- Joins the two halves of a hand-closed pipe clamp at the hinge, so that each half turns on its own pin.
- Datum: the first pin's axis. The second pin is parallel and must sit 13.8 mm away when the link is pulled tight.
- Pins: hardened dowels, 2.5 mm m6, fixed in the halves. The link turns freely on both, through 177°, with 0.1 to 0.2 mm of play.
- It runs in a slot in each half, 2.4 mm wide at its narrowest. The slot's floor is 4.5 mm from the pin's axis.
- Load: 1,083 N in tension.
- 0 to 150 °C, in clean rooms, wiped with isopropyl alcohol.
- 50,000 a year.

A flat strip with two holes carries this load, and at 50,000 a year it is pierced and blanked. Stainless 304 needs no plating that could wear off at the pins.

The 2 mm thickness leaves 0.4 mm of side play in the slot. The holes are 2.7 mm, 0.2 mm over the pins. Under tension each pin moves 0.1 mm outward in its hole, so the holes are pitched at 13.8 - 0.2 = 13.6 mm.

The link is 7.5 mm wide with round ends. An end reaches 3.75 mm from its hole's centre and clears the slot's floor at 4.5 mm as it turns. That leaves 2.4 mm of metal round each hole, 1.2 times the thickness, which pierces cleanly. The net section carries 1,083 / (4.8 × 2) = 113 MPa, and the pin bears on the hole with 1,083 / (2.5 × 2) = 217 MPa.

The model, in CadQuery:

```python
"""Link. The origin is midway between the two holes, whose axes run along Z."""

import cadquery as cq

PIN_Z = 7
PIN_D = 2.5
PIVOT_D = 2.7  # the link's holes
LINK_W, LINK_T = 7.5, 2  # round ends
LINK_PITCH = 2 * (PIN_Z - (PIVOT_D - PIN_D))

link = (
    cq.Workplane("XY")
    .slot2D(LINK_PITCH + LINK_W, LINK_W, 90)
    .pushPoints([(0, -LINK_PITCH / 2), (0, LINK_PITCH / 2)])
    .circle(PIVOT_D / 2)
    .extrude(LINK_T / 2, both=True)
)

result = link
```
